This piece joins a landing leg to the side rail of a spraying drone. The datum is the rail's flat outer face, at the middle of its 60 mm height.

- Rail: four holes for M5 bolts, 23 mm to each side and 15 mm above and below the datum. The nuts sit on this piece.
- Leg: a 6061 aluminium tube, 30 mm across with a 2 mm wall. Its axis stands 21.3 mm off the rail at the datum and leans 11 degrees, away from the rail going down. The tube ends 20 mm above the datum.
- A hard landing brings about 210 N m into the joint, bending the leg outward.
- The rail must come off the leg with hand tools; leg and saddle need never part.
- Outdoor use with farm chemicals.
- Yearly need: 1,600.

Since leg and saddle may stay together, I weld them, and so the saddle is 6061 like the tube. The weldment is then solution-treated and aged, which restores the strength beside the seams.

A 60 x 52 x 6 mm plate lies on the rail. With the plate's edge as the pivot, the farther bolt row stands at 41 mm and the nearer at 11, so each far bolt pulls 210,000 x 41 / (2 x 1,802) = 2.4 kN. That is 168 MPa in an M5.

A 34 mm wide block carries the slanted seat. It leaves room for the nuts at 23 mm. The seat is 30.1 mm across and takes the tube 8 mm deep, which leaves a land about 3.6 mm wide on each side for a long seam. As the leg leans toward the rail, the seat runs into the plate and leaves only 0.9 mm at the upper edge, where the rail backs it. It is milled from a block in two set-ups, with a ball mill for the seat.

The part in CadQuery (millimetres):

```python
"""Leg saddle. Lies on the rail's outer face at x = 0; the leg is welded into its slanted seat, along both lands and round the lower edge.
The seams (1850 mm3) are stronger than the tube (1155 mm3), which is bent soft; the welded gear is solution-treated and aged to T6 as one."""

from math import cos, radians, sin, tan
import cadquery as cq

SIDES = (1, -1)
CLEAR = {3: 3.4, 4: 4.5, 5: 5.5, 6: 6.6, 8: 8.4}
ARM_Z = 672
BOX_W = 30
RAIL_X = 165
RAIL_OUT = RAIL_X + BOX_W / 2
LEG_D = 30
LEG_LEAN = 11
SKID_X = 329
LEG_PLATE, LEG_BOLT_Y, LEG_BOLT_Z, SEAT_PLAY = (60, 52, 6), 23, 15, 0.1
LEG_SEAT_W, LEG_SEAT_DEPTH = 34, 8
LEG_SADDLE_HOLES = [(s * LEG_BOLT_Y, t * LEG_BOLT_Z) for s in SIDES for t in SIDES]


def leg_x(z):
    return SKID_X - (z - LEG_D / 2) * tan(radians(LEG_LEAN))


def leg_seat():
    """How far the leg's axis, and the lands beside its seat, stand off the rail."""
    centre = leg_x(ARM_Z) - RAIL_OUT
    return centre, centre - LEG_D / 2 + LEG_SEAT_DEPTH


width, height, t = LEG_PLATE
(centre, crest), slope = leg_seat(), tan(radians(LEG_LEAN))

plate = (
    cq.Workplane("YZ")
    .rect(width, height)
    .extrude(t)
    .edges("|X")
    .fillet(5)
    .faces(">X")
    .workplane(origin=(0, 0, 0))
    .pushPoints(LEG_SADDLE_HOLES)
    .hole(CLEAR[5])
)

seat = (
    cq.Workplane("XZ")
    .polyline([
        (0, -height / 2),
        (crest + slope * height / 2, -height / 2),
        (crest - slope * height / 2, height / 2),
        (0, height / 2),
    ])
    .close()
    .extrude(LEG_SEAT_W / 2, both=True)
)

along = (-sin(radians(LEG_LEAN)), 0, cos(radians(LEG_LEAN)))
leg = (
    cq.Workplane(cq.Plane(origin=(centre, 0, 0), xDir=(0, 1, 0), normal=along))
    .circle((LEG_D + SEAT_PLAY) / 2)
    .extrude(height, both=True)
)

result = plate.union(seat).cut(leg)
```
